A two-start Tr 18 x 8 P4 steel screw drives this nut at 15 mm/s in grease, up to 10 percent of the time, with 2,500 N in service and 3,400 N and 7.8 N m at overload. Measured from its front face, it joins a 30 mm tubular rod whose end stands at 18 mm and whose inside has an M27 x 1 thread 19 mm long; round it lies a tube of 44 mm bore with two opposite ribs, 6 mm wide and with tops at 18 mm radius, which must stop it turning. Stop rings of 23 mm diameter, 232 mm apart, must leave it 200 mm of travel, and 3,000 are needed a year.

Steel sliding on steel under this load would seize, so the nut is phosphor bronze. The stops fix its length at 32 mm. That gives eight thread turns 2 mm high, about 800 mm² of flank, and 3 MPa at 2,500 N.

The front 18 mm is the M27 x 1 spigot, with a relief groove that lets the rod's end seat on the flange. The flange is 42.8 mm across and 12 mm long, 0.6 mm clear of the extruded bore on each side. Both threads and the flange are cut in one chucking, because a rod out of line with the screw would bind.

Two slots, 7 mm wide and down to 17 mm radius, are then milled through the flange for the ribs. They leave 0.5 mm on each flank, which covers an extrusion's tolerance. A 2 mm hub behind the flange meets the rear stop.

CAD program (build123d, mm):

```python
"""Drive nut."""

import math
from build123d import *

SCREW_D, SCREW_PITCH, STARTS, FLANK_ANGLE, CREST_GAP, FLANK_PLAY = 18, 4, 2, 30, 0.25, 0.15
LEAD = STARTS * SCREW_PITCH
NUT_BORE = SCREW_D - SCREW_PITCH
NUT_ROOT_D = SCREW_D + 2 * CREST_GAP
THREAD_ROOT_W = SCREW_PITCH / 2 + FLANK_PLAY / 2 - (SCREW_PITCH / 2 + 2 * CREST_GAP) * math.tan(math.radians(FLANK_ANGLE / 2))
NUT_L = 32
NUT_D = 42.8
NUT_HUB_L = 2
NUT_FLANGE_L = 12
ROD_THREAD_D = 27
NUT_SPIGOT_L = NUT_L - NUT_HUB_L - NUT_FLANGE_L
NUT = [(NUT_BORE, 0, 0.5), (ROD_THREAD_D, 0, 0.7), (ROD_THREAD_D, NUT_SPIGOT_L), (NUT_D, NUT_SPIGOT_L, 0.8), (NUT_D, NUT_L - NUT_HUB_L, 0.8),
       (ROD_THREAD_D, NUT_L - NUT_HUB_L), (ROD_THREAD_D, NUT_L, 0.5), (NUT_BORE, NUT_L, 0.5)]
NUT_RELIEF = (ROD_THREAD_D - 1.5, NUT_SPIGOT_L - 2, 2)
RIB_W = 6
RIB_R = 18
RIB_PLAY = 1


def chamfered(profile):
    """The corners (diameter, z) of a closed profile, with its chamfers worked in."""
    corners = []
    for before, (d, z, *edge), after in zip(profile[-1:] + profile[:-1], profile, profile[1:] + profile[:1]):
        if not edge or not edge[0]:
            corners.append((d, z))
            continue
        for d_next, z_next, *_ in (before, after):
            share = edge[0] / math.hypot((d_next - d) / 2, z_next - z)
            corners.append((d + (d_next - d) * share, z + (z_next - z) * share))
    return corners


def section(profile, plane=Plane.XZ):
    """The half section of a round piece."""
    with BuildSketch(plane) as half:
        Polygon(*[(d / 2, z) for d, z in chamfered(profile)], align=None)
        for d, z, _, radius in (corner for corner in profile if len(corner) == 4):
            fillet(half.vertices().sort_by_distance((d / 2, z, 0))[0], radius)
    return half.sketch


def ring(bore, d, z, width):
    return section([(bore, z), (d, z), (d, z + width), (bore, z + width)])


def groove(size, out_to=100):
    """The section of a groove, from its floor to the open side."""
    return ring(size[0], out_to, *size[1:])


def thread_turn(root_d, open_d, root_w, angle, lead):
    """One right-handed turn of a thread's groove; it starts on +X with its middle at z = 0."""
    open_w = root_w + abs(open_d - root_d) * math.tan(math.radians(angle / 2))
    flanks = section([(root_d, -root_w / 2), (open_d, -open_w / 2), (open_d, open_w / 2), (root_d, root_w / 2)])
    with BuildLine() as path:
        Helix(lead, lead, root_d / 2)
    with BuildPart() as turn:
        sweep(flanks, path.line, is_frenet=True)
    return turn.part


turn = thread_turn(NUT_ROOT_D, NUT_BORE - 0.4, THREAD_ROOT_W, FLANK_ANGLE, LEAD)
with BuildPart() as nut:
    revolve(section(NUT), Axis.Z)
    with Locations(*[Location((0, 0, z + SCREW_PITCH / 2), 90) for z in range(-LEAD - SCREW_PITCH, NUT_L, SCREW_PITCH)]):
        add(turn, mode=Mode.SUBTRACT)
    revolve(groove(NUT_RELIEF), Axis.Z, mode=Mode.SUBTRACT)
    with BuildSketch(Plane.XY.offset(NUT_SPIGOT_L)):  # slots for the tube's ribs
        with PolarLocations(RIB_R - 1 + NUT_D / 2, 2):
            RectangleRounded(NUT_D, RIB_W + RIB_PLAY, 2)
    extrude(amount=NUT_FLANGE_L, mode=Mode.SUBTRACT)

result = nut.part
```
